Shield the gearmotor where it passes the foot of a sloping leg, and close the leg's open end against soil. The same part must fit all four feet, left and right: twenty a year.

Datum: the axle, in the leg's middle plane; x up the leg. The leg is a 45 x 20 mm tube with 1.5 mm walls and ends at x 25. A plate on its outer face has M4 threads at x 34 and 54, 14 mm either side of the leg's axis; bolts come from the inner side through the tube. They must not crush it. The gearbox is 36 mm thick and the motor behind it 39 mm. Both slide out past the plate for repair and must not touch your part. A 4 mm motor lead arrives along the leg's underside and needs a grip against tugs.

The wheel's load goes elsewhere. Expect sun, stones and a warm motor. With the leg at 40°, stay within 45 mm below the axle.

This part carries no wheel load but sits in the sun beside a warm motor, so I print it in ASA. It lies on its side in the printer, so the layers run along the thin parts.

A block with a 42 mm bore surrounds the drive. It leaves 3 mm round the gearbox and 1.5 mm round the motor, enough for both to slide out. The block is 52 mm wide, with 5 mm of wall beside the bore, and its lowest corner is 38 mm below the axle.

A tongue of 41 x 16.6 mm runs 37 mm into the tube, whose inside is 42 x 17 mm. It closes the end, and the four bolts pass through it, so the tube's walls can close by only 0.2 mm a side before they meet it. Outside, a 6 mm cheek takes the bolt heads.

Each edge of the cheek has a 4.2 mm groove with a mouth of only 3.3 mm, so the lead snaps in and doesn't fall out. Two grooves make the part fit left and right.

The groove alone misses the grip against tugs: it is 0.2 mm wider than the lead, which can slide through it and pull at the motor's terminals. So each guard is fitted with a cable tie, 2.5 mm wide and of black, UV-resistant nylon. It is pulled tight round the lead, close against the cheek's face with the bolt heads, and the lead stays slack from there to the motor. The tie's band is about 1 mm thick and makes the lead 6 mm thick there, too much to follow it through the groove.

CAD program (CadQuery, mm):

```python
"""Motor guard. It closes the leg and shields the gearbox, which it doesn't touch. Z runs outward along the axle and X up the leg."""

import cadquery as cq

SIDES = (-1, 1)  # the cheek's two edges
CLEAR = {3: 3.4, 4: 4.5, 5: 5.5, 6: 6.6, 8: 9}  # ISO 273 clearance holes
LEG_L = 547
TUBE_W = 20
LEG_END, FOOT_BOLTS_U, FOOT_BOLT_V = 522, (493, 513), 14
FOOT_W = 52
FOOT_TIP = 28
FOOT_END = 66
GUARD_IN = 28
GUARD_BORE = 42
CHEEK_T = 6
GUARD_PLAY = 0.15
TONGUE_W, TONGUE_T, TONGUE_END = 41, 16.6, 62  # fills the tube between the foot bolts
LEAD_D, LEAD_X, LEAD_Y = 4, 44, 24.7  # the motor's lead, and the place of the groove that it snaps into
CHEEK_FACE = -TUBE_W / 2 - GUARD_PLAY - CHEEK_T
FOOT_BOLTS = [(LEG_L - u, v) for u in FOOT_BOLTS_U for v in (-FOOT_BOLT_V, FOOT_BOLT_V)]

root, wall = LEG_L - LEG_END, TUBE_W / 2

guard = (
    cq.Workplane("XZ")
    .polyline([
        (-FOOT_TIP, -GUARD_IN),
        (root, -GUARD_IN),
        (root, CHEEK_FACE),
        (FOOT_END, CHEEK_FACE),
        (FOOT_END, -wall - GUARD_PLAY),
        (root, -wall - GUARD_PLAY),
        (root, wall - 2 * GUARD_PLAY),
        (-FOOT_TIP, wall - 2 * GUARD_PLAY),
    ])
    .close()
    .extrude(FOOT_W / 2, both=True)
    .edges("|Y")
    .filter(lambda e: e.Center().z < CHEEK_FACE + 1)
    .fillet(2)
    .faces(">X")
    .edges(">Z")
    .chamfer(1)
)

tongue = (
    cq.Workplane("YZ", origin=(root, 0, 0))
    .rect(TONGUE_W, TONGUE_T)
    .extrude(TONGUE_END - root)
    .edges("|X")
    .fillet(1.5)
    .faces(">X")
    .edges()
    .chamfer(1)
)

bore = cq.Workplane("XY", origin=(0, 0, -GUARD_IN)).circle(GUARD_BORE / 2).extrude(wall + GUARD_IN)
guard = guard.union(tongue).cut(bore).faces("<Z").edges("%CIRCLE").chamfer(1)

cheek = cq.Workplane("XY", origin=(0, 0, CHEEK_FACE))
bolts = cheek.pushPoints(FOOT_BOLTS).circle(CLEAR[4] / 2).extrude(wall - CHEEK_FACE)
# a cable tie round the lead, against CHEEK_FACE, takes the tugs
leads = cheek.pushPoints([(LEAD_X, s * LEAD_Y) for s in SIDES]).circle((LEAD_D + 0.2) / 2).extrude(CHEEK_T)

result = guard.cut(bolts).cut(leads)
```
